- The soft face of a vacuum gripper that lifts cartons by their tops.
- It lies under a flat aluminium plate, 375 x 265 mm with R10 corners. The plate has 24 air holes of Ø8, six by four, 58 mm apart both ways and centred.
- Heads of small screws, under 2 mm high, stand on the plate near its rim.
- Cartons: up to 21 kg, tops from 400 x 300 mm, with tape seams and slightly bulged lids. Vacuum at the carton may be as low as 0.15 bar.
- The part wears and is changed on site. The plate's screws must then be reachable.
- Dusty hall. 200 a year for new machines.

Lifting force is vacuum times open area, so the holes grow from the plate's Ø8 to Ø38 in the foam. Twenty-four of them give 27,200 mm², and at 0.15 bar that lifts 408 N, twice the weight of a 21 kg carton. The webs between them are 20 mm, and at least 23 mm remains at the rim, so each hole seals by itself.

The pad is 20 mm thick. It closes over tape and a bulged lid, and the screw heads sink into its back. The outline follows the plate and stays inside the smallest carton's top.

I choose closed-cell EPDM foam, because air would leak through open cells. One stroke of a steel-rule die cuts outline and holes, and spares come out the same. It is glued to the plate and peels off, which bares the screws.

CAD program (build123d, mm):

```python
"""Foam pad."""

from build123d import *

def grid(xs, ys):
    return [(x, y) for x in xs for y in ys]


def drill(points, d, z, depth, at=Plane.XY):
    """Holes from height z, down for a positive depth and up for a negative one."""
    with Locations(*[at.location * Pos(x, y, z - depth / 2) for x, y in points]):
        Cylinder(d / 2, abs(depth), mode=Mode.SUBTRACT)


GRIP_L = 375
GRIP_W = 265
GRIP_CORNER = 10
FOAM_T = 20
VALVES = grid([58 * (k - 2.5) for k in range(6)], [58 * (k - 1.5) for k in range(4)])
FOAM_HOLE = 38

with BuildPart() as foam:
    with BuildSketch():
        RectangleRounded(GRIP_L, GRIP_W, GRIP_CORNER)
    extrude(amount=FOAM_T)
    drill(VALVES, FOAM_HOLE, FOAM_T, FOAM_T)

result = foam.part
```
